This plate carries the upper bearing housing of the shaft that shakes a finishing bowl. It closes the gap between an inner tube and the column round it.

Heights are from the face on which the housing sits; angles run clockwise from the housing's grease port, seen from above.
- Housing: 170 mm spigot, 250 mm flange, six M16 bolts on a 210 mm circle, the first at 30°.
- Inner tube: 273 mm outside, its end at −24 mm.
- Column: 383 mm bore.
- A second bearing seat lies 425 mm below and must be in line.
- Grease hose: comes up through a bush with a 27.6 mm body, at 120° on a radius of 164 mm. Two clips hold it, with M5 screws on a radius of 150.5 mm at 45° and 80°.

Cooling air must rise between tube and column. The bearing pulls sideways with up to 23 kN, turning with the shaft, and carries about 54 kg of shaft, weights and pulley. Make 40 a year.

The two bearing seats must be in line, and welding pulls plates out of true. So this one is laser-cut from 25.4 mm S235, welded in, and only then faced and bored together with the lower seat.

The facing is 256 mm across, just wider than the housing's flange, and 1.4 mm deep. It leaves 24 mm of plate, which gives the M16 threads one and a half diameters. On the 170 mm bore the pull presses with 23,000 / (170 × 24) = 5.6 MPa.

Outside, the plate measures 382.6 mm, 0.2 mm a side less than the column's bore, so that it slides in and can be welded. A laser can miss by half a millimetre in plate this thick, so the outside is cut 3 mm larger and turned to size before welding.

Six holes of 28 mm on a radius of 164 mm lie in the open ring between tube and column. One takes the hose's bush; the other five leave 5 × 616 = 3,080 mm² for cooling air. Two tapped M5 holes hold the hose clips.

The model, in OpenSCAD:

```openscad
// Upper bearing plate. Faced and bored after welding; the housing seats on z = 0

$fn = 96;

PLATE_1 = 25.4;
SLIDE_FIT = 0.2;
CORE_5 = 4.2;
COLUMN_R = 202.5;
COLUMN_T = 11;
BEARING_PLATE_T = 24;
UPPER_PLATE_R = COLUMN_R - COLUMN_T - SLIDE_FIT;
FACING_D = 256;
FACING_H = PLATE_1 - BEARING_PLATE_T;
AIR_R = 164;  // cooling holes
AIR_D = 28;
AIR_HOLES = 6;
HOUSING_D = 170;
HOUSING_FLANGE_D = 250;
HOUSING_BOLT_R = 105;
HOUSING_BOLTS = 6;
CLIP_SCREW_X = 11.5;
TOP_CLIP_ANGLES = [-80, -45];
TOP_CLIP_TAP = 11;
TOP_CLIP_CORE_L = 14;
PORT_R = HOUSING_FLANGE_D / 2;
ELBOW_AXIS = 14;
FINE = 360;  // facets of the large circles
eps = 0.01;

// The room of a tapped hole below z = 0, with its core hole and the drill's point.
module blind_thread(d, length, core, core_length) {
    rotate_extrude()
        polygon([
            [0, eps],
            [d / 2, eps],
            [d / 2, -length],
            [core / 2, -length],
            [core / 2, -core_length],
            [0, -core_length - 0.3 * core]
        ]);
}

module annulus(outside, inside) {
    difference() {
        circle(outside, $fn = FINE);
        circle(inside, $fn = FINE);
    }
}

module through_hole(d) {
    translate([0, 0, -BEARING_PLATE_T - 1])
        cylinder(d = d, h = PLATE_1 + 2);
}

difference() {
    translate([0, 0, -BEARING_PLATE_T])
        linear_extrude(PLATE_1)
            annulus(UPPER_PLATE_R, HOUSING_D / 2);

    cylinder(d = FACING_D, h = FACING_H + eps, $fn = FINE);

    for (k = [0 : HOUSING_BOLTS - 1])
        rotate(360 / HOUSING_BOLTS * (k + 0.5))
            translate([HOUSING_BOLT_R, 0, 0])
                through_hole(16);

    for (k = [0 : AIR_HOLES - 1])
        rotate(360 / AIR_HOLES * k)
            translate([AIR_R, 0, 0])
                through_hole(AIR_D);

    for (angle = TOP_CLIP_ANGLES)
        rotate(angle)
            translate([PORT_R + ELBOW_AXIS + CLIP_SCREW_X, 0, FACING_H])
                blind_thread(5, TOP_CLIP_TAP, CORE_5, TOP_CLIP_CORE_L);
}
```
